This cover closes the gap between a truck's side plate and its mast on one side, and carries a small sensor that looks along the forks. From the side plate's rear edge, its outer face and the floor, it meets one lug 2 mm inside the outer face (M5, 14 mm behind the edge, 590 up) and two lugs on the mast whose faces are 84 mm behind the edge (M5, 73 mm inboard, 230 and 640 up); the mast itself begins 90 mm inboard. The sensor sits 65 mm inboard and 125 up, on two M4 screws 24 mm apart one above the other, with its lead between them; another panel starts at 710 mm, passing people may knock the cover, and 200 are needed a year.

The two sets of lugs face different ways, so the cover is a sheet with two bends: a 29 mm flange flush with the side plate, a sloping face, and a 59 mm flange across the mast's lugs. The slope takes away the corner that a passer-by would catch.

I use 2 mm DC01. It fills the 2 mm step at the side lug exactly, bends on a 2 mm radius, and the folds make it stiff. It is laser-cut, its cut edges are ground to a 0.3 mm chamfer, which is not drawn, and it is then bent and painted.

It runs from 50 to 697 mm above the floor, which leaves 13 mm to the panel above. Its inner edge stops 3 mm short of the mast. Three 5.5 mm holes take the M5 screws. The sensor's screws come through from inside, beside an 8 mm hole for its lead. The side flange runs up to 697 mm like the rest: cut away above 605 mm, it would leave an opening about 34 mm wide and 92 mm high beside the side plate, with a free edge that clothing can catch.

The model, in CadQuery:

```python
"""Far wing. The side plate's rear edge is at x = -166 and its outer face at y = 400; the floor is z = 0. Behind the edge is +x, and inboard is -y."""

import math

import cadquery as cq

CLEAR = {3: 3.4, 4: 4.5, 5: 5.5, 6: 6.6, 8: 9, 10: 11, 12: 13.5, 16: 17.5}

HALF_WIDTH = 400
WING_T, WING_LOW, WING_TOP = 2, 50, 697
WING_PATH = [(-165, HALF_WIDTH), (-136, HALF_WIDTH), (-80, 372), (-80, 313)]
WING_SCREW_X, WING_SCREW_Z, WING_LUG_Z = -152, 590, (230, 640)
LUG_HOLE = 17
SIDE_SENSOR_Y, SIDE_SENSOR_Z, SIDE_SENSOR_SCREWS = 335, 125, [(0, -12), (0, 12)]
MAST_Y = 310

# The inside face of the bent sheet, corner by corner
start, side_bend, rear_bend, end = WING_PATH
slope = math.atan2(side_bend[1] - rear_bend[1], rear_bend[0] - side_bend[0])
side_inner = (side_bend[0] - WING_T * math.tan(slope / 2), side_bend[1] - WING_T)
rear_inner = (rear_bend[0] - WING_T, rear_bend[1] - WING_T * math.tan((math.pi / 2 - slope) / 2))

cover = (
    cq.Workplane("XY", origin=(0, 0, WING_LOW))
    .polyline(WING_PATH + [(end[0] - WING_T, end[1]), rear_inner, side_inner, (start[0], start[1] - WING_T)])
    .close()
    .extrude(WING_TOP - WING_LOW)
)

# The inside bend radius is the sheet's thickness
for (x, y), radius in [
    (side_bend, 2 * WING_T),
    (rear_bend, 2 * WING_T),
    (side_inner, WING_T),
    (rear_inner, WING_T),
]:
    middle = (x, y, (WING_LOW + WING_TOP) / 2)
    cover = cover.edges("|Z").edges(cq.selectors.NearestToPointSelector(middle)).fillet(radius)

side = cq.Workplane("XZ", origin=(0, HALF_WIDTH + 1, 0))
cover = cover.cut(side.center(WING_SCREW_X, WING_SCREW_Z).circle(CLEAR[5] / 2).extrude(10))

rear = cq.Workplane("YZ", origin=(end[0], 0, 0))
cover = (
    cover.copyWorkplane(rear)
    .pushPoints([(MAST_Y + LUG_HOLE, z) for z in WING_LUG_Z])
    .circle(CLEAR[5] / 2)
    .cutBlind(-WING_T)
)
cover = (
    cover.copyWorkplane(rear)
    .pushPoints([(SIDE_SENSOR_Y + u, SIDE_SENSOR_Z + v) for u, v in SIDE_SENSOR_SCREWS])
    .circle(CLEAR[4] / 2)
    .cutBlind(-WING_T)
)
cover = (
    cover.copyWorkplane(rear)
    .pushPoints([(SIDE_SENSOR_Y, SIDE_SENSOR_Z)])
    .circle(8 / 2)
    .cutBlind(-WING_T)
)

result = cover
```
